The top strap of a thigh cuff runs through a wire loop and back onto itself. Design the piece that ties the loop to the cuff.

- Loop: 3 mm wire, 30 mm clear inside, its two long bars 11 mm apart. It lies at the cuff's front opening and must be free to tilt.
- Cuff: leather, 2 mm thick, curved to about 70 mm radius here. It can be sewn.
- The strap is 25 mm wide and slopes up toward the outer side by 0.28 mm per mm across the leg; this piece continues its line.
- Pull: 40 N at most, when the drive's 9 N m is held by this strap alone, 246 mm above the knee.
- Sweat and daily wiping. 100 a year.

A strip of webbing folded round the loop's bar does this with no hardware. It is 1.5 mm thick and 25 mm wide like the strap, so the two read as one line and the loop keeps about 5 mm of side room.

The fold has an inside radius of 1.55 mm on wire of 1.5 mm radius, so the loop turns freely but cannot wander.

Both layers run back along the cuff for about 42 mm. That gives a long seam through both of them and the leather, and spreads the pull. Stress is no concern: 40 N over 25 x 1.5 mm is 1.1 MPa in a single layer. The edges follow the strap's slope, because a level tab would make the strap pull on one corner of the loop.

The fold leans 12° toward the inner side, to lie square to the sloping edges (0.28 x cos 143° is a slope of 0.22 there). Straight webbing folded on a line straight up the thigh would send its upper layer off at about 24° to the lower one, 17 mm astray after 42 mm. The loop's bar leans with the fold, so the whole loop lies turned by 12° on the cuff. The strap's designer is asked to turn the strap's fold, round the loop's other bar, by the same 12°.

The part in build123d (millimetres):

```python
"""Upper thigh tab."""

import functools
import math
from collections import namedtuple
from build123d import *

BAR_X = 7
SETBACK = 4                      # knee pivot behind the bars' centre line
HINGE_Y = 60  # each knee hinge from the leg's middle
POINT = 0.3                      # height of a drill's point over its diameter
THIGH_W = 20
THIGH_T = 6
SHANK_W = 16
SHANK_T = 5
SPLAY, SPLAY_AT = 5.5, 76        # the thigh bars lean out above the hinge
CRANK = 10
BAND_T, BAND_H, CUFF_T, LINER_T, STRAP_T, STRAP_W = 2, 35, 2, 4, 1.5, 25
SLANT, FALL = 0.28, 0.2          # rise of the thigh cuff's top edge toward the outer side; fall of the calf strap
LOW_BAND, TOP_BAND, CALF_BAND = 104, 216, 311
LOW_STRAP, TOP_STRAP, CALF_STRAP, KEEPER = 123, 234, 298, 176
SPLIT, KEEPER_AT, KEEPER_W = 147, 207, 38  # round the leg from the back, through the inner side
LOOP_PITCH = 11
TAB_SEAM = 36
FOLD_LEAN = 12                   # degrees from upright, toward the inner side: square to the tab's sloping edges
SEAM_W, SEAM_DEPTH, SEAM_EDGE = 0.8, 0.3, 3.5  # the furrow that a row of stitches draws in a strap; its distance from the edge
PITCH = {2: 0.4, 2.5: 0.45, 3: 0.5, 4: 0.7, 5: 0.8, 6: 1, 8: 1.25}


def pilot(hole):
    """Diameter and full depth of the drill that starts a hole."""
    if hole.kind == "tap":
        pitch = hole.fine or PITCH[hole.d]
        return round(hole.d - pitch + 0.01, 1), hole.depth + 3 * pitch * hole.blind
    if hole.kind == "ream":
        return round(hole.d - 0.2, 1), hole.depth
    return hole.d, hole.depth


def turned(*outline):
    """The solid that an outline of (radius, z) sweeps about Z."""
    with BuildPart() as part:
        with BuildSketch(Plane.XZ):
            Polygon(*outline, align=None)
        revolve(axis=Axis.Z)
    return part.part


def drill(holes):
    """Cuts the holes from the part that is being built."""
    for hole in holes:
        r, (core, deep) = hole.d / 2, pilot(hole)
        mouth = [(hole.sink / 2, 0.6), (hole.sink / 2, 0), (r, r - hole.sink / 2)] if hole.sink else [(r, 0.6)]
        end = [(r, -hole.depth), (core / 2, -hole.depth)] * (deep > hole.depth) + [(r, -deep)] * (hole.kind == "ream") + [(core / 2, -deep), (0, -deep - POINT * core)] if hole.blind else [(r, -hole.depth - 0.6), (0, -hole.depth - 0.6)]
        add(turned((0, 0.6), *mouth, *end).moved(hole.at), mode=Mode.SUBTRACT)


Limb = namedtuple("Limb", "bar front back y radius at taper")
THIGH_LIMB = Limb(-SETBACK, -23, 8, 0, HINGE_Y - THIGH_T / 2 / math.cos(math.radians(SPLAY)), SPLAY_AT, math.tan(math.radians(SPLAY)))
CALF_LIMB = Limb(BAR_X, BAR_X - 16, BAR_X + 10, -CRANK / 2, HINGE_Y - SHANK_T / 2 - CRANK / 2, 0, 0)
Strip = namedtuple("Strip", "path t low high")
CUFF_D = -BAND_T - CUFF_T / 2
ON_CUFF = -BAND_T + STRAP_T / 2
FOLD_R, PLY = 2.3, STRAP_T + 0.7  # a fold's middle radius; from layer to layer, with the pile between


def girth(limb, z, out):
    return limb.radius + (z - limb.at) * limb.taper + out * math.hypot(1, limb.taper)


def off_circle(x, y, r, angle, along=0.0):
    """An end that leaves a circle at that angle, and runs on along the tangent."""
    c, s = math.cos(math.radians(angle)), math.sin(math.radians(angle))
    return x + r * c - along * s, y + r * s + along * c, 0


def band_path(limb, width):
    def path(z):
        r = girth(limb, z, -BAND_T / 2)
        return [(limb.bar - width / 2, limb.y - r, 0), (limb.back, limb.y, r), (limb.bar - width / 2, limb.y + r, 0)]
    return path


def cuff_path(limb, out):
    """Right round the leg, with the opening at the front."""
    def path(z):
        r = girth(limb, z, out)
        return [off_circle(limb.front, limb.y, r, SPLIT + 7, -4), (limb.front, limb.y, r), (limb.back, limb.y, r), (limb.front, limb.y, r), off_circle(limb.front, limb.y, r, SPLIT - 7, 4)]
    return path


def fold(limb, z, angle, along):
    """The middle of a loop's bar."""
    return off_circle(limb.front, limb.y, girth(limb, z, ON_CUFF + FOLD_R), angle, along)[:2]


def tab_path(limb, angle, lean=0):
    """Sewn to the cuff, and folded back on itself round the loop. A leaning fold turns about its middle, which the strap's slope brings to TOP_STRAP."""
    c, t = math.cos(math.radians(lean)), math.tan(math.radians(lean))

    def path(z):
        r, over = girth(limb, z, ON_CUFF), girth(limb, z, ON_CUFF + PLY)
        at = angle - math.degrees((z - TOP_STRAP) * t / over)
        # a level cut through a leaning fold is wider than the fold
        return [off_circle(limb.front, limb.y, r, angle - TAB_SEAM, -3), (limb.front, limb.y, r), (*fold(limb, z, at, -LOOP_PITCH / 2 * c), -FOLD_R / c), (limb.front, limb.y, -over), off_circle(limb.front, limb.y, over, angle - TAB_SEAM + 1, -3)]
    return path


def strap_path(limb, tail):
    """Sewn to the cuff, through the loop, and back on its own hook and loop; then its tail."""
    def path(z):
        r = girth(limb, z, ON_CUFF)
        return [off_circle(limb.front, limb.y, r, 245, 3), (limb.front, limb.y, -r), (*fold(limb, z, SPLIT, LOOP_PITCH / 2), FOLD_R), (limb.front, limb.y, girth(limb, z, ON_CUFF + PLY)), *tail(z)]
    return path


def over_bar(limb, z, middle, width, t):
    """The two turns that take a strap over the outer bar."""
    y = limb.y - girth(limb, middle, t + STRAP_T / 2 + 0.05) + 7
    return [(limb.bar + s * width / 2, y, 7 + (z - middle) * limb.taper) for s in (-1, 1)]


def top_tail(z):
    r = girth(THIGH_LIMB, z, STRAP_T / 2 + 0.05)
    return [*over_bar(THIGH_LIMB, z, TOP_STRAP + 30, THIGH_W, THIGH_T), (THIGH_LIMB.back, 0, r), off_circle(THIGH_LIMB.back, 0, r, 306, 42)]


def low_tail(z):
    """Lies over the front edge of the motor unit."""
    turn = (-36, -111, 7 + (z - LOW_STRAP) * THIGH_LIMB.taper)
    return [turn, off_circle(*turn, 256, 16)]


def calf_tail(z):
    turns = over_bar(CALF_LIMB, z, z, SHANK_W, SHANK_T)
    return [*turns, off_circle(*turns[-1], 289, 29)]


def level(z):
    return z, 0, 0


def outward_up(z):
    return z, 0, -SLANT


def backward_down(z):
    return z + FALL * BAR_X, -FALL, 0


STRIPS = {
    "lower_thigh_band": Strip(band_path(THIGH_LIMB, THIGH_W), BAND_T, level(LOW_BAND), level(LOW_BAND + BAND_H)),
    "upper_thigh_band": Strip(band_path(THIGH_LIMB, THIGH_W), BAND_T, outward_up(TOP_BAND), outward_up(TOP_BAND + BAND_H)),
    "calf_band": Strip(band_path(CALF_LIMB, SHANK_W), BAND_T, level(CALF_BAND), level(CALF_BAND + BAND_H)),
    "thigh_cuff": Strip(cuff_path(THIGH_LIMB, CUFF_D), CUFF_T, level(LOW_BAND - 2), outward_up(TOP_STRAP + STRAP_W + 2)),
    "thigh_liner": Strip(cuff_path(THIGH_LIMB, CUFF_D - (CUFF_T + LINER_T) / 2), LINER_T, level(LOW_BAND - 14), outward_up(TOP_STRAP + STRAP_W + 6)),
    "calf_cuff": Strip(cuff_path(CALF_LIMB, CUFF_D), CUFF_T, level(CALF_BAND - 14), level(CALF_BAND + BAND_H + 1)),
    "calf_liner": Strip(cuff_path(CALF_LIMB, CUFF_D - (CUFF_T + LINER_T) / 2), LINER_T, level(CALF_BAND - 20), level(CALF_BAND + BAND_H + 9)),
    "upper_thigh_strap": Strip(strap_path(THIGH_LIMB, top_tail), STRAP_T, outward_up(TOP_STRAP), outward_up(TOP_STRAP + STRAP_W)),
    "lower_thigh_strap": Strip(strap_path(THIGH_LIMB, low_tail), STRAP_T, level(LOW_STRAP), level(LOW_STRAP + STRAP_W)),
    "calf_strap": Strip(strap_path(CALF_LIMB, calf_tail), STRAP_T, backward_down(CALF_STRAP), backward_down(CALF_STRAP + STRAP_W)),
    "upper_thigh_tab": Strip(tab_path(THIGH_LIMB, SPLIT, FOLD_LEAN), STRAP_T, outward_up(TOP_STRAP), outward_up(TOP_STRAP + STRAP_W)),
    "lower_thigh_tab": Strip(tab_path(THIGH_LIMB, SPLIT), STRAP_T, level(LOW_STRAP), level(LOW_STRAP + STRAP_W)),
    "calf_tab": Strip(tab_path(CALF_LIMB, SPLIT), STRAP_T, backward_down(CALF_STRAP), backward_down(CALF_STRAP + STRAP_W)),
    "keeper_tab": Strip(tab_path(THIGH_LIMB, KEEPER_AT), STRAP_T, level(KEEPER), level(KEEPER + KEEPER_W)),
}


def course(circles):
    """The straights and arcs round the circles: each is (point and heading at a fraction of it, angle turned)."""
    headings = [math.atan2(b[1] - a[1], b[0] - a[0]) - math.asin((b[2] - a[2]) / math.dist(a[:2], b[:2])) for a, b in zip(circles, circles[1:])]
    touch = lambda c, h: Vector(c[0] + c[2] * math.sin(h), c[1] - c[2] * math.cos(h))
    runs = []
    for k, h in enumerate(headings):
        a, b = touch(circles[k], h), touch(circles[k + 1], h)
        runs.append((lambda f, a=a, b=b, h=h: (a + (b - a) * f, h), 0))
        if k + 1 < len(headings):
            c = circles[k + 1]
            turn = math.copysign((headings[k + 1] - h) * math.copysign(1, c[2]) % math.tau, c[2])
            runs.append((lambda f, c=c, h=h, turn=turn: (touch(c, h + turn * f), h + turn * f), turn))
    return runs


def rulings(strip):
    """For each run of a strip: (its two edge points and its left-hand normal at a fraction of it, angle turned)."""
    z0, z1 = strip.low[0], strip.high[0]

    def across(below, above, f):
        (a, heading), (b, _) = below(f), above(f)
        a, way = a + Vector(0, 0, z0), b - a + Vector(0, 0, z1 - z0)
        ends = [a + way * ((z + gx * a.X + gy * a.Y - a.Z) / (way.Z - gx * way.X - gy * way.Y)) for z, gx, gy in (strip.low, strip.high)]
        return *ends, way.cross(Vector(math.cos(heading), math.sin(heading))).normalized()
    return [(functools.partial(across, below, above), turn) for (below, turn), (above, _) in zip(course(strip.path(z0)), course(strip.path(z1)))]


CROSS_SEAMS = {"upper_thigh_strap": [(5, 0.55), (-1, 0.5)], "lower_thigh_strap": [(5, 0.95), (-1, 0.1)], "calf_strap": [(-3, 0.5), (-1, 0.4)]}


def edge_seams(a, b):
    """Where the two long seams cross the line from one edge of a strap to the other."""
    inward = (b - a).normalized() * SEAM_EDGE
    return a + inward, b - inward


def strip_section(a, b, n, t, stitched):
    up = (b - a).normalized()
    furrows = [seam - up * k * SEAM_W / 2 - n * (t / 2 - SEAM_DEPTH * (k == 0)) for seam in edge_seams(b, a) for k in (-1, 0, 1)]
    return [a + n * t / 2, b + n * t / 2, b - n * t / 2, *furrows * stitched, a - n * t / 2]


NOTCH_W, NOTCH_L = SHANK_W + 2, 20
name = "upper_thigh_tab"
holes = ()
notches = ()
tail = 0

strip, skins, rims = STRIPS[name], [], []
runs = rulings(strip)
for across, turn in runs:
    count = 2 + math.ceil(abs(turn) / 0.2) + bool(turn)
    corners = [strip_section(*across(k / (count - 1)), strip.t, name in CROSS_SEAMS) for k in range(count)]
    rails = [Edge.make_spline(list(points), parameters=list(range(count))) for points in zip(*corners)]
    skins += [Face.make_surface_from_curves(rail, rails[k - 1]) for k, rail in enumerate(rails)]
    rims += [corners[0], corners[-1]]
with BuildPart() as part:
    add(Solid(Shell(skins + [Face(Wire.make_polygon(rim)) for rim in (rims[0], rims[-1])])).fix())
    if tail:
        a, b, n = runs[-1][0](1)
        end = Plane(a, x_dir=a - runs[-1][0](0)[0], z_dir=-n)
        x, y, _ = end.to_local_coords(b)
        with BuildSketch(end) as offcuts:
            Polygon((-2 * tail, 0), (0, 0), (x, y), (x - 2 * tail, y), align=None)
            offset(amount=0.01, kind=Kind.INTERSECTION)
            add(offcuts.face().fillet_2d(tail, offcuts.vertices().sort_by(Axis.X)[-2:]), mode=Mode.SUBTRACT)
        extrude(amount=strip.t, both=True, mode=Mode.SUBTRACT)
    for run, fraction in CROSS_SEAMS.get(name, ()):
        a, b, n = runs[run][0](fraction)
        start, stop = edge_seams(a, b)
        with BuildSketch(Plane(start - n * strip.t / 2, x_dir=n, z_dir=b - a).offset(SEAM_W)):
            Polygon((SEAM_DEPTH, 0), (-SEAM_DEPTH, SEAM_W), (-SEAM_DEPTH, -SEAM_W), align=None)
        extrude(amount=(stop - start).length - 2 * SEAM_W, mode=Mode.SUBTRACT)
    for at in notches:
        with BuildSketch(Plane(at)):
            with Locations((0, -NOTCH_L / 2)):
                SlotCenterToCenter(NOTCH_L, NOTCH_W, rotation=90)
        extrude(amount=2 * SHANK_T, both=True, mode=Mode.SUBTRACT)
    drill(holes)

result = part.part
```
